Please design the floor plate of a small four-wheel robot car. Datum: plate centre, top face, nose toward -Y; mm.

- Eight upright motor plates, 3 thick and 12 wide, pass through at x = ±29.5 and ±51.3, y = ±37. Their 17 wide heads bear on the underside, at z = -3. The outer four enter from the side.
- M3 lock nuts, 5.5 across flats, sit against the inner plates at x = ±24 to ±28, axis at z = 2.75. A spanner must turn them.
- M3 pillars: (±51, ±100).
- Cell holder, M3: (20, 67.5) and (-20, 103.5).
- Display plate: two tabs, 6 x 5, at (±11.75, -115).
- Tyres fill everything beyond x = ±54.5 for y = ±25 to ±90. The display starts at y = -129.5.

Loads: 3 N on the rear pillars, 1.6 N of cells and holder at y = 85.5. Learners must see through it. Dry classrooms; 1,000 a year, no moulds.

The plate is flat, must be see-through and can't have a mould, so it is laser-cut from clear acrylic. The motor plates' heads set its thickness at 3 mm.

The waist is 103 mm wide, 3 mm inside the tyres. Beyond them the plate widens again at nose and tail.

The inner motor plates get slots with 0.3 mm of play. The outer ones get notches open to the edge, so they slide in sideways. A nut's corners reach 3.2 mm from its axis, which is only 2.75 mm above the plate, so a 7 x 14 mm cut-out that opens into each inner slot lets it turn.

The tail overhangs the motor plates: 3 N x 63 mm + 1.6 N x 48.5 mm = 267 N mm. At y = 37 the cut-outs leave 72 mm of width, so the stress is 267 / (72 x 3² / 6) = 2.5 MPa, far below what acrylic bears.

The display tabs have rectangular seats in a longer slot. A pattern of further slots and holes fills the rest.

CAD program (FreeCAD, mm):

```python
"""Lower deck. Its underside is z = 0, so the brief's datum, the top face, lies at z = 3."""

import math
import FreeCAD as App
import Part
from FreeCAD import Vector

SHEET = 3
WHEELBASE = 115
AXLE_Y = WHEELBASE / 2
TAPPED_SHEET = 5  # the display plate, which has M2 threads
M3_HOLE = 3.4
SLOT_PLAY = 0.3  # of a tab in its slot
GEARBOX_X = 31  # inner face, from the car's middle: the cell holder lies between the rear two
GEARBOX_T = 18.8
BOLT_X = 20.5
BOLT_Y = AXLE_Y - BOLT_X
STEM_W = 12
MOTOR_PLATE_X = (GEARBOX_X - SHEET, GEARBOX_X + GEARBOX_T)
NUT_RELIEF = (7, 14)  # in the lower deck: a spanner reaches each motor's lower nut from below
NOSE_Y, NOSE_R, NOSE_BLEND_X = 127, 200, 50
WAIST_X, SIDE_TAB_X, SIDE_TAB_W = 51.5, 76, 35
BUMPER_Y, TIP_X, TIP_Y = 94, 75, 98
BUMPER_SLOT_W, BUMPER_SLOT_L, BUMPER_SLOT_Y = 4, 64, 115
WING_SLOT = ((38.5, 113.5), (62, 101.5))
PORT_D, PORT_Y = 21, 97
WINDOW_X, WINDOW_LONG, WINDOW_SHORT = 22.3, (7.5, 21), (15, 7)
LADDER, LADDER_X, LADDER_PITCH = (5, 9), 17, 8
NOSE_LADDER, TAIL_LADDER = (-94, 3), (92.5, 4)  # y, slots a side
WIRE_SLOT, WIRE_SLOT_X = (5.5, 15), 48.5  # a two-way plug passes
MIDDLE_SLOT, MIDDLE_SLOT_X = (4.5, 9), 21.7
CORNER_PILLAR = (51, 100)
SPARE_PILLAR = (59, 0)  # the side tabs have holes for a fifth and sixth pillar, which this car does without
QUARTER_HOLES = [CORNER_PILLAR, (54, 115), (62.5, 108.5), (70, 5), (11, AXLE_Y), (7.3, 122.5)]
SIDE_HOLES = [SPARE_PILLAR, (45.5, -85), (45.5, -91), (45.5, -12), (33.5, -AXLE_Y)]
TAIL_HOLES = [(5, 37.5), (33.5, AXLE_Y), (5, 83), (42.5, 84)]  # in the lower deck only
CENTRE_HOLES = [-76, -AXLE_Y, -3, 4.5, 26.5, 33, AXLE_Y]
OLED_HOLES = 23.5
DISPLAY_TAB_W = 6
HOLDER_Y = 85.5
HOLDER_SCREWS = [(-18, -20), (18, 20)]
HOLDER_HOLES = [(-y, HOLDER_Y + x) for x, y in HOLDER_SCREWS]


def row(count, pitch, y=0):
    return [((k - (count - 1) / 2) * pitch, y) for k in range(count)]


def both_sides(points):
    return [(side * x, y) for x, y in points for side in (1, -1)]


def quartered(points):
    return both_sides([(x, end * y) for x, y in points for end in (1, -1)])


def rectangles(points, width, length):
    return [Part.makeBox(width, length, SHEET, Vector(x - width / 2, y - length / 2, 0)) for x, y in points]


def circles(points, diameter):
    return [Part.makeCylinder(diameter / 2, SHEET, Vector(x, y, 0)) for x, y in points]


def slot(start, end, width):
    """A round-ended slot; start and end are the centres of its ends."""
    a, b = Vector(*start, 0), Vector(*end, 0)
    along = (b - a).normalize() * (width / 2)
    across = Vector(-along.y, along.x, 0)
    wire = Part.Wire([
        Part.LineSegment(a - across, b - across).toShape(),
        Part.Arc(b - across, b + along, b + across).toShape(),
        Part.LineSegment(b + across, a + across).toShape(),
        Part.Arc(a + across, a - along, a - across).toShape(),
    ])
    return Part.Face(wire).extrude(Vector(0, 0, SHEET))


def bumper_slot(y):
    x = (BUMPER_SLOT_L - BUMPER_SLOT_W) / 2
    return slot((-x, y), (x, y), BUMPER_SLOT_W)


def deck_outline():
    blend = math.asin(NOSE_BLEND_X / NOSE_R)
    blend_point = (NOSE_BLEND_X, NOSE_Y - NOSE_R * (1 - math.cos(blend)))
    corners = [(SIDE_TAB_X, SIDE_TAB_W / 2), (WAIST_X, SIDE_TAB_W / 2), (WAIST_X, BUMPER_Y), (TIP_X, BUMPER_Y), (TIP_X, TIP_Y)]

    # middle of the arc that leaves the nose at a tangent and ends at the tip
    dx, dy = TIP_X - blend_point[0], TIP_Y - blend_point[1]
    bulge = math.tan((math.atan2(-dy, dx) - blend) / 2) / 2
    arc_middle = (blend_point[0] + dx / 2 - bulge * dy, blend_point[1] + dy / 2 + bulge * dx)

    edges = []
    for end in (1, -1):
        x, y = blend_point
        edges.append(Part.Arc(Vector(-x, end * y, 0), Vector(0, end * NOSE_Y, 0), Vector(x, end * y, 0)).toShape())
        for side in (1, -1):
            arc_points = [Vector(side * px, end * py, 0) for px, py in (blend_point, arc_middle, corners[-1])]
            edges.append(Part.Arc(*arc_points).toShape())
    for side in (1, -1):
        points = [Vector(side * x, y, 0) for x, y in reversed(corners)]
        points += [Vector(side * x, -y, 0) for x, y in corners]
        edges += Part.makePolygon(points).Edges

    wire = Part.Wire(Part.sortEdges(edges)[0])
    deck = Part.Face(wire).extrude(Vector(0, 0, SHEET))

    def at_corner(edge):
        c = edge.CenterOfMass
        return abs(c.z - SHEET / 2) < 0.01 and any(math.hypot(abs(c.x) - x, abs(c.y) - y) < 0.01 for x, y in corners)

    return deck.makeFillet(1, [e for e in deck.Edges if at_corner(e)])


def ladder(y, count):
    return both_sides([(LADDER_X + k * LADDER_PITCH, y) for k in range(count)])


def shared_deck():
    """The outline and the pattern that both decks share."""
    cuts = []
    for ends in zip(*(quartered([end]) for end in WING_SLOT)):
        cuts.append(slot(*ends, BUMPER_SLOT_W))
    windows = both_sides([(WINDOW_X, -AXLE_Y)])  # windows for speed discs, which this car does without
    cuts += rectangles(windows, *WINDOW_LONG)
    cuts += rectangles(windows, *WINDOW_SHORT)
    motor_plates = quartered([(x + SHEET / 2, BOLT_Y) for x in MOTOR_PLATE_X])  # slots and edge notches for the motor plates
    cuts += rectangles(motor_plates, SHEET + SLOT_PLAY, STEM_W + SLOT_PLAY)
    cuts.append(bumper_slot(-BUMPER_SLOT_Y))
    display_tabs = row(2, OLED_HOLES, -BUMPER_SLOT_Y)  # seats for the display plate's tabs
    cuts += rectangles(display_tabs, DISPLAY_TAB_W + SLOT_PLAY, TAPPED_SHEET + SLOT_PLAY)
    cuts += rectangles(ladder(*NOSE_LADDER), *LADDER)
    cuts += rectangles(both_sides([(WIRE_SLOT_X, 0)]), *WIRE_SLOT)
    cuts += rectangles(both_sides([(MIDDLE_SLOT_X, 0)]), *MIDDLE_SLOT)
    cuts += circles(quartered(QUARTER_HOLES) + both_sides(SIDE_HOLES) + [(0, y) for y in CENTRE_HOLES], M3_HOLE)
    return deck_outline().cut(cuts)


cuts = circles([(0, PORT_Y), (0, -PORT_Y)], PORT_D)
cuts.append(bumper_slot(BUMPER_SLOT_Y))
cuts += rectangles(ladder(*TAIL_LADDER), *LADDER)
cuts += circles(both_sides(TAIL_HOLES) + HOLDER_HOLES, M3_HOLE)
cuts += rectangles(quartered([(MOTOR_PLATE_X[0] - NUT_RELIEF[0] / 2, BOLT_Y)]), *NUT_RELIEF)
deck = shared_deck().cut(cuts).removeSplitter()

result = deck
Part.show(result)
```
